Under the deck of an inspection robot, a member must carry a camera mast to the aluminium side plates, whose inner faces stand 187 mm to either side of the mast's axis and to which it is welded. The mast's foot bolts down through the deck with four M6 screws on a 100 mm circle, at 45 degrees to the direction of travel, and nobody can hold a nut from below; a shock tips the mast with 120 N m, forward or sideways, and its cables need a 30 mm way down the axis. Two M4 cover screws, 152 mm to each side and 15 mm ahead of the axis, reach 1 mm below the deck's underside; 60 are needed a year.

A forward shock twists this member and a sideways one bends it, so I want a closed section. A length of 100 × 30 × 3 mm box tube in 6063-T6, sawn to 374 mm, needs only holes.

In twist each half takes 60 N m: 60,000 / (2 × 97 × 27 × 3) = 3.8 MPa in the full section. In bending, the 30 mm cable hole leaves a section modulus of about 5,600 mm³, so 60 N m gives 11 MPa. The 100 mm width also takes in the whole screw pattern.

Clinch nuts inside the top wall make the mast's screws a one-sided job. Each has an 8.7 mm hole above and a 16 mm hole below it, through which the nut and the press tool enter. Two 6.6 mm holes in the top wall clear the tips of the cover screws.

The model, in build123d:

```python
"""Cross beam. A closed section, which takes the mast's nod in torsion to both side plates."""

import math
from build123d import *

CLEAR = {3: 3.4, 4: 4.5, 5: 5.5, 6: 6.6, 8: 9}
CLINCH_HOLE = {4: 5.4, 5: 6.4, 6: 8.7}
GASKET_T = 2
HULL_W = 392
HOOD_T = 2
FRONT_TOWER_SCREWS = [(s * x, y) for s in (-1, 1) for x, y in ((146, -266), (152, -15))]
PLATE_T = 5
FRAME_X = HULL_W / 2 - HOOD_T - GASKET_T
INNER_X = FRAME_X - PLATE_T
CROSS_BEAM, ANVIL_HOLE = (100, 30, 3), 16  # box tube under the column: width, height and wall
COLUMN_PCD = 100
CABLE_HOLE = 30
UP = (0, 0, 1)
DOWN = (0, 0, -1)
RIGHT = (1, 0, 0)
BACK = (0, 1, 0)
BELOW = (Align.CENTER, Align.CENTER, Align.MAX)


def facing(point, way=UP, x=None):
    """A place whose z points along way."""
    return Plane(point, x_dir=x or (BACK if abs(way[0]) > 0.9 else RIGHT), z_dir=way).location


def at_height(points, z, way=UP):
    return [facing((x, y, z), way) for x, y in points]


def bolt_circle(pcd, count=4, start=45):
    return [(pcd / 2 * math.cos(a), pcd / 2 * math.sin(a)) for k in range(count) for a in [math.radians(start + k * 360 / count)]]


def holes(places, d, depth):
    """Holes that go in against the z of each place."""
    with Locations(*places):
        Cylinder(d / 2, depth, align=BELOW, mode=Mode.SUBTRACT)


BEAM_RELIEFS = [(x, y) for x, y in FRONT_TOWER_SCREWS if abs(y) < CROSS_BEAM[0] / 2]

width, height, wall = CROSS_BEAM
with BuildPart() as beam:
    with BuildSketch(Plane.YZ):
        with Locations((0, -height / 2)):
            Rectangle(width, height)
            Rectangle(width - 2 * wall, height - 2 * wall, mode=Mode.SUBTRACT)
    extrude(amount=INNER_X, both=True)
    holes([facing((0, 0, 0))], CABLE_HOLE, height)
    holes(at_height(bolt_circle(COLUMN_PCD), 0), CLINCH_HOLE[6], wall)
    holes(at_height(bolt_circle(COLUMN_PCD), -height, DOWN), ANVIL_HOLE, wall)
    holes(at_height(BEAM_RELIEFS, 0), CLEAR[6], wall)

result = beam.part
```
